- Drives one rubber track of a slope mower: 173 N m steady, 275 N m at peak, both ways.
- Track: 72 mm pitch. Its steel cords lie 10 mm outside the surface on which it rests. Drive windows are 24 mm wide and 42 mm long, on the track's middle line. On its inside, guide teeth 24 mm high stand on both sides of that line, 25 mm apart; the sprocket's rim runs between them.
- Shaft: 30 mm diameter and 53 mm long from a 38 mm shoulder. Parallel key 8 × 7 × 45 mm, sunk 4 mm. An M12 bolt with a washer clamps the end.
- The track's middle plane is 27 mm from the shoulder.
- Pitch diameter: about 275 mm, for the speed wanted.
- Mud and clippings must find a way out.
- 800 a year, changed in the depot with hand tools.

Twelve teeth at 72 mm pitch give 275.0 mm at the cords, so the rim's radius is 127.5 mm. The teeth stand 15 mm above it. They are up to 20 mm thick in the 24 mm windows, and about 32 mm long at the root in 42, which leaves room for dirt.

Peak load is 275 / 0.1375 = 2,000 N. Even at the tip of one tooth it makes only about 9 MPa at the root, so ductile iron serves as cast.

The hub is 54 mm long, 1 mm more than the shaft, so the end washer clamps it against the shoulder. On the key, peak torque presses with 18.3 kN / (37 × 3 mm²) = 165 MPa.

Openings between six forked spokes let mud through and save iron. Openings, teeth and hub draft by 2 degrees from the middle plane. Only the tooth tips, hub faces, bore and keyway are machined.

CAD program (CadQuery, mm):

```python
"""Sprocket, about its axis; z = 0 on the track's middle plane, 27 mm from the shaft's shoulder."""

import math
import cadquery as cq


def tand(angle):
    return math.tan(math.radians(angle))


LEAD_IN, SLIP = 0.5, 0.02  # chamfer at a fit; play of a hub on its keyed shaft
BAND_IN = 10
TEETH, PITCH = 12, 72
SPROCKET_R = TEETH * PITCH / 2 / math.pi - BAND_IN

DISC_HALF, WEB_HALF, RIM_W, CAST_DRAFT, SPOKES = 10, 6.5, 11, 2, 6
TOOTH_H, TOOTH_ROOT, TOOTH_TIP, TIP_STOCK = 15, 32, 14, 1.5
SPROCKET_HUB_R, SPROCKET_HALF = 32, 27
SPROCKET_WINDOWS = ((52, 13), (86, 25))  # (radius, size) of the two ends of a window
SPROCKET_EYES = (99, 12)
SHAFT_D = 30
SHAFT_KEY = (8, 7, 45, 4)  # DIN 6885: wide, high, long, deep in the shaft


def turn(profile):
    """Revolves (radius, height) corners about the z axis."""
    return cq.Workplane("XZ").polyline(profile).close().revolve(360, (0, 0, 0), (0, 1, 0))


def keyway_top(d, key):
    return round(d / 2 - key[3] + key[1] + 0.3, 2)


def tooth_points(tip_r=5, root_r=4):
    """One flank of the tooth on +x, from the tip down: the ends of its tip rounding and of its root rounding."""
    root, tip = math.sqrt(SPROCKET_R**2 - (TOOTH_ROOT / 2) ** 2), SPROCKET_R + TOOTH_H + TIP_STOCK
    dx, dy = tip - (root - 4), TOOTH_ROOT / 2 + 2 - TOOTH_TIP / 2
    length = math.hypot(dx, dy)
    nx, ny = dy / length, dx / length  # outward normal of the flank
    trim = tip_r * (1 - nx) / ny
    # centre of the root rounding, which touches the flank and the rim
    h = tip * nx + TOOTH_TIP / 2 * ny + root_r
    t = math.sqrt((SPROCKET_R + root_r) ** 2 - h**2)
    cx, cy = h * nx + t * ny, h * ny - t * nx
    scale = SPROCKET_R / (SPROCKET_R + root_r)
    return [
        (tip, TOOTH_TIP / 2 - trim),
        (tip - trim * ny, TOOTH_TIP / 2 + trim * nx),
        (cx - root_r * nx, cy - root_r * ny),
        (cx * scale, cy * scale),
    ]


def toothed_rim():
    """The outline of the rim with its teeth, anticlockwise."""
    upper = tooth_points()
    lower = [(x, -y) for x, y in upper]

    def at(point, i):
        a = 2 * math.pi * i / TEETH
        x, y = point
        return (x * math.cos(a) - y * math.sin(a), x * math.sin(a) + y * math.cos(a))

    rim = cq.Workplane("XY").moveTo(*lower[2])
    for i in range(TEETH):
        rim = (
            rim.lineTo(*at(lower[1], i))
            .tangentArcPoint(at(lower[0], i), relative=False)
            .lineTo(*at(upper[0], i))
            .tangentArcPoint(at(upper[1], i), relative=False)
            .lineTo(*at(upper[2], i))
            .tangentArcPoint(at(upper[3], i), relative=False)
            .tangentArcPoint(at(lower[3], i + 1), relative=False)
            .tangentArcPoint(at(lower[2], i + 1), relative=False)
        )
    return rim.close()


def window():
    """The opening between two spokes, on +x, wider away from the middle plane."""
    (a, ra), (b, rb) = SPROCKET_WINDOWS
    c = (ra - rb) / (b - a)
    s = math.sqrt(1 - c**2)
    return (
        cq.Workplane("XY")
        .moveTo(a + ra * c, -ra * s)
        .lineTo(b + rb * c, -rb * s)
        .threePointArc((b + rb, 0), (b + rb * c, rb * s))
        .lineTo(a + ra * c, ra * s)
        .threePointArc((a - ra, 0), (a + ra * c, -ra * s))
        .close()
        .extrude(DISC_HALF, taper=-CAST_DRAFT)
    )


def sprocket_casting():
    """A cast disc with a hub and a raised rim, drafted from its middle plane, with windows between forked spokes."""
    step = DISC_HALF - WEB_HALF
    half = toothed_rim().extrude(DISC_HALF, taper=CAST_DRAFT)

    opening = window()
    for i in range(SPOKES):
        half = half.cut(opening.rotate((0, 0, 0), (0, 0, 1), 360 / SPOKES * i))
    eyes = (
        cq.Workplane("XY")
        .polarArray(SPROCKET_EYES[0], 180 / SPOKES, 360, SPOKES)
        .circle(SPROCKET_EYES[1])
        .extrude(DISC_HALF, taper=-CAST_DRAFT)
    )
    half = half.cut(eyes)

    recess = turn([
        (0, WEB_HALF),
        (SPROCKET_R - RIM_W - step / 2, WEB_HALF),
        (SPROCKET_R - RIM_W, DISC_HALF),
        (0, DISC_HALF),
    ])
    half = half.cut(recess.faces("<Z").edges().fillet(3))

    hub = turn([
        (0, 0),
        (SPROCKET_HUB_R + 5, 0),
        (SPROCKET_HUB_R + 5, WEB_HALF),
        (SPROCKET_HUB_R + (SPROCKET_HALF - WEB_HALF) * tand(CAST_DRAFT), WEB_HALF),
        (SPROCKET_HUB_R, SPROCKET_HALF),
        (0, SPROCKET_HALF),
    ])
    half = half.union(hub.edges(cq.selectors.RadiusNthSelector(1)).fillet(2.5))
    return half.mirror("XY", union=True)


r = (SHAFT_D + SLIP) / 2
tips = cq.Workplane("XY").circle(SPROCKET_R + TOOTH_H).extrude(SPROCKET_HALF, both=True)
bore = turn([
    (0, SPROCKET_HALF),
    (r + LEAD_IN, SPROCKET_HALF),
    (r, SPROCKET_HALF - LEAD_IN),
    (r, -SPROCKET_HALF + LEAD_IN),
    (r + LEAD_IN, -SPROCKET_HALF),
    (0, -SPROCKET_HALF),
])
keyway = cq.Workplane("XY").box(
    keyway_top(SHAFT_D, SHAFT_KEY), SHAFT_KEY[0] + SLIP, 400, centered=(False, True, True)
)

result = sprocket_casting().intersect(tips).cut(bore).cut(keyway)
```
